One of two side members that carry a child's prosthetic forearm from the elbow hinge. The forearm shell is laminated over it, and it must not pull out.

Datum: the hinge axis; distances run down the forearm, offsets are forward.
- The hinge shaft is a hexagon 10.17 mm across flats, its corners turned down to 11.35 mm, one corner cut off 5.4 mm from the axis and pointing away from the forearm.
- Inside, a 16.3 mm sleeve collar bears round the shaft; outside, a 19 mm washer clamps.
- A 0.8 mm band lies on the inner face from 9.5 to 42.8 mm. It is held by 2.4 mm rivets at 28.5 (offset 0) and 38.1 (+4.4), and a 3 mm rivet at 16.1 (-4.8) whose 4.9 mm head must be flush outside. The band also has a 5.5 mm hole at 38.3 (-2.5).

The load is 100 N fore and aft, 74.5 mm down: 7.5 N m at the hinge. Sweat. 300 a year.

A flat strip does the job, so I laser-cut it from 1.5 mm sheet. It is 16 mm wide and reaches 84.3 mm from the hinge, past the point of load.

The hexagon decides the material. Passing 7.5 N m through a 10.2 mm hexagon only 1.5 mm thick puts an estimated 430 MPa on its corners. Annealed stainless would yield and the forearm would work loose, so I take hard-rolled 301. The hole is broached to its final size, with the one cut corner.

Beside the hexagon 2.9 mm of metal remains on each edge, where bending gives about 160 MPa.

Three 5.5 mm holes at 38.3, 56.4 and 74.5 mm let the laminate key through. They are staggered by 2.5 mm to either side, and the first lines up with the band's. The rivet holes are 2.5 and 3.1 mm, the latter countersunk from outside for the flush head. The lower corners are rounded by 2 mm.

The part in CadQuery (millimetres):

```python
"""Near strap."""

import math

import cadquery as cq

STRAP_T = 1.5
STRAP_W = 16
STRAP_L = 84.3
STRAP_END_R = 10.2
TIP_R, SHOULDER_R = 2, 3.5
STRAP_HOLE_D, STRAP_HOLE_FIRST, STRAP_HOLE_PITCH, STAGGER = 5.5, 38.3, 18.1, 2.5
STRAP_HOLES = [(STAGGER * (-1) ** (k + 1), STRAP_HOLE_FIRST + k * STRAP_HOLE_PITCH) for k in range(3)]
RIVET_HOLE = 2.5
RIVETS = [(0, 28.5), (4.4, 38.1)]
FLUSH_RIVET = (-4.8, 16.1)
FLUSH_HEAD_D = 4.9
FLUSH_HOLE = 3.1
NEAR_AF = 10.2
HEX_KEY = 0.3


def keyed_hexagon(af):
    """With the corner toward +x cut off, so that strap and shaft go together one way only."""
    key = cq.Workplane("XY").box(af, af, 4 * STRAP_T, centered=(False, True, True))
    return (
        cq.Workplane("XY")
        .polygon(6, af / math.cos(math.pi / 6))
        .extrude(STRAP_T, both=True)
        .cut(key.translate((af / 2 + HEX_KEY, 0, 0)))
    )


def strap_blank():
    """From the hinge down -y."""
    shoulder_y = math.sqrt(STRAP_END_R**2 - (STRAP_W / 2) ** 2)
    return (
        cq.Workplane("XY")
        .moveTo(-STRAP_W / 2, -STRAP_L)
        .lineTo(STRAP_W / 2, -STRAP_L)
        .lineTo(STRAP_W / 2, shoulder_y)
        .threePointArc((0, STRAP_END_R), (-STRAP_W / 2, shoulder_y))
        .close()
        .extrude(STRAP_T / 2, both=True)
        .edges("|Z").edges("<Y").fillet(TIP_R)
        .edges("|Z").edges(">Y").fillet(SHOULDER_R)
    )


plate = strap_blank().cut(keyed_hexagon(NEAR_AF).rotate((0, 0, 0), (0, 0, 1), 90))

for places, d in ((STRAP_HOLES, STRAP_HOLE_D), (RIVETS, RIVET_HOLE)):
    plate = (
        plate.faces(">Z")
        .workplane(origin=(0, 0, STRAP_T / 2))
        .pushPoints([(x, -along) for x, along in places])
        .hole(d)
    )

plate = (
    plate.faces(">Z")
    .workplane(origin=(0, 0, STRAP_T / 2))
    .pushPoints([(FLUSH_RIVET[0], -FLUSH_RIVET[1])])
    .cskHole(FLUSH_HOLE, FLUSH_HEAD_D, 90)
)

result = plate
```
